Upper deck of a small walking robot. Origin in the plate's middle, x across, y rearward, mm.
- Under it, at x ±54 and y -108, 0, 108, six 24 mm servo horns are screwed on through a 16.7 circle. Their central screws, with 5 mm heads, are driven from above.
- Eight posts below: (±11.1, ±128.6), (±33.3, ±54), M2.5.
- Four controller posts above: (±25.4, -59.3), (±25.4, 9.3), M2.5.
- Toggle switch with a 12 mm bush at (-15, 69.5).
- Tied underneath with 3.6 x 1 ties: a connector 15.6 wide (x 24, ties at y 66.4 and 73.6) and two sockets 10.6 wide at (±15, -1).
- Twelve servo leads and six wires come up behind the controller. A plug of 15.6 x 8.2 is drawn up near the tail.
- A 0.3 kg payload is fixed at the tail with M3 screws.
- Each hip: 11 N upward and up to 35 N sideways.
- 300 a year, indoor use.

Almost everything here is a hole in a flat sheet, so I rout it on a CNC machine from 3.18 mm polycarbonate, which takes screws and knocks without cracking. A laser would char and discolour sheet of this thickness. The tie slots have 0.5 mm corner radii, so they need a 1 mm cutter.

Each hip gets an 8 mm bore, wide enough for the horn screw's 5 mm head, and four 2.3 mm holes on the 16.7 mm circle. The lobe round it has a 12.7 mm radius, and its centre lies 16 mm outside the spine's edge: 11 N x 16 mm gives about 4 MPa at the root.

The leads rise through a 44 x 40 mm window centred at y = 40. A second one, 40 x 20 mm at y = 89, lets the plug through with room for fingers. The switch sits on the 19 mm bridge between them. Its 12.3 mm hole leaves about 3.3 mm on each side.

Post holes are 2.9 mm for M2.5, tie slots 3.2 x 4 mm. Eight 3.2 mm holes suit M3. The payload uses the four at the tail that are clear of the connector and its wires: (-24, 83.5), (-24, 105) and (±5, 121).

CAD program (CadQuery, mm):

```python
"""Top plate."""

import math
import cadquery as cq

PLATE_T = 3.18
PLATE_L, SPINE_W, LOBE_R = 266.7, 76.2, 12.7
HIP_X, HIP_PITCH = 54, 108
NOSE_HALF, NOSE_ROOT, NOSE_R, LOBE_FILLET = 12, 35, 22, 6
M2_CLEAR = 2.3
CAP_CLEAR = 2.9
STANDOFF_XY = [(sx * x, sy * y) for x, y in ((11.1, 128.6), (33.3, 54)) for sy in (-1, 1) for sx in (-1, 1)]
LEAD_WINDOW, LEAD_WINDOW_Y = (44, 40), 40
REAR_WINDOW, REAR_WINDOW_Y, WINDOW_R = (40, 20), 89, 3
SPARE_D = 3.2
SPARE_XY = [(s * x, y) for x, y in ((5, -121), (24, 83.5), (24, 105), (5, 121)) for s in (-1, 1)]
SWITCH_XY, SWITCH_HOLE = (-15, 69.5), 12.3  # for a 12 mm toggle bush
TIE_T = 1
TIE_SLOT = (3.2, 4)
PATTERN_BORE, PATTERN_R = 8, 8.35
EXTENSION = (10.6, 22, 4)
EXTENSION_XY = (15, -1)
BOARD_Y = -25
BOARD_XY = [(sx * 25.4, sy * 34.3) for sy in (-1, 1) for sx in (-1, 1)]
CONNECTOR = (15.6, 21, 8.2)
CONNECTOR_XY = (24, 74)
WAIST_Y = -4
WAIST_TIES = 7.2
LEGS = [("front right", -1, -HIP_PITCH, 36), ("middle right", -1, 0, -4), ("rear right", -1, HIP_PITCH, -39),
        ("front left", 1, -HIP_PITCH, 45), ("middle left", 1, 0, 2), ("rear left", 1, HIP_PITCH, -26)]


def pattern(bore=PATTERN_BORE):
    """The kit's pattern: a bore with four screw holes round it."""
    return (
        cq.Workplane("XY")
        .circle(bore / 2)
        .polarArray(PATTERN_R, 0, 360, 4)
        .circle(M2_CLEAR / 2)
        .extrude(PLATE_T)
    )


def corners_at(body, points):
    return body.edges("|Z").filter(
        lambda e: any(math.dist((e.Center().x, e.Center().y), p) < 0.01 for p in points)
    )


def both_ways(x, y):
    return [(sx * x, sy * y) for sx in (-1, 1) for sy in (-1, 1)]


HIP_XY = [(side * HIP_X, y) for _, side, y, _ in LEGS]
EXTENSIONS_XY = [(s * EXTENSION_XY[0], EXTENSION_XY[1]) for s in (-1, 1)]
SOCKET_TIES_XY = [(CONNECTOR_XY[0], CONNECTOR_XY[1] + WAIST_Y + s * WAIST_TIES / 2) for s in (-1, 1)]
TOP_TIED = [*((CONNECTOR[0], *xy) for xy in SOCKET_TIES_XY), *((EXTENSION[0], *xy) for xy in EXTENSIONS_XY)]


def tie_slots(tied):
    """A slot on each side of what a tie holds: its width, x and y."""
    return [(x + s * (width + TIE_T) / 2, y) for width, x, y in tied for s in (-1, 1)]


def windows(size, points, radius):
    """Cutters for round-cornered openings."""
    return cq.Workplane("XY").pushPoints(points).rect(*size).extrude(PLATE_T).edges("|Z").fillet(radius)


def plate_blank():
    """A spine with six lobes, a nose at each end, and the standoffs' holes."""
    edge, tip = HIP_PITCH + LOBE_R, PLATE_L / 2
    nose = [(NOSE_ROOT, edge), (NOSE_HALF, tip), (-NOSE_HALF, tip), (-NOSE_ROOT, edge)]
    blank = cq.Workplane("XY").rect(SPINE_W, 2 * HIP_PITCH).extrude(PLATE_T)
    lobes = (
        cq.Workplane("XY")
        .pushPoints([(0, -HIP_PITCH), (0, 0), (0, HIP_PITCH)])
        .slot2D(2 * HIP_X + 2 * LOBE_R, 2 * LOBE_R)
        .extrude(PLATE_T)
    )
    blank = blank.union(lobes)
    for s in (-1, 1):
        blank = blank.union(
            cq.Workplane("XY").polyline([(s * x, s * y) for x, y in nose]).close().extrude(PLATE_T)
        )
    blank = corners_at(blank, both_ways(NOSE_HALF, tip) + both_ways(NOSE_ROOT, edge)).fillet(NOSE_R)
    blank = corners_at(
        blank, both_ways(SPINE_W / 2, LOBE_R) + both_ways(SPINE_W / 2, HIP_PITCH - LOBE_R)
    ).fillet(LOBE_FILLET)
    return blank.faces(">Z").workplane(origin=(0, 0, 0)).pushPoints(STANDOFF_XY).hole(CAP_CLEAR)


plate, holes = plate_blank(), pattern()
for x, y in HIP_XY:
    plate = plate.cut(holes.translate((x, y, 0)))

plate = (
    plate
    .cut(windows(LEAD_WINDOW, [(0, LEAD_WINDOW_Y)], WINDOW_R))
    .cut(windows(REAR_WINDOW, [(0, REAR_WINDOW_Y)], WINDOW_R))
    .cut(windows(TIE_SLOT, tie_slots(TOP_TIED), 0.5))
    .faces(">Z").workplane(origin=(0, 0, 0))
    .pushPoints([(x, y + BOARD_Y) for x, y in BOARD_XY]).hole(CAP_CLEAR)
    .pushPoints(SPARE_XY).hole(SPARE_D)
    .pushPoints([SWITCH_XY]).hole(SWITCH_HOLE)
)

result = plate
```
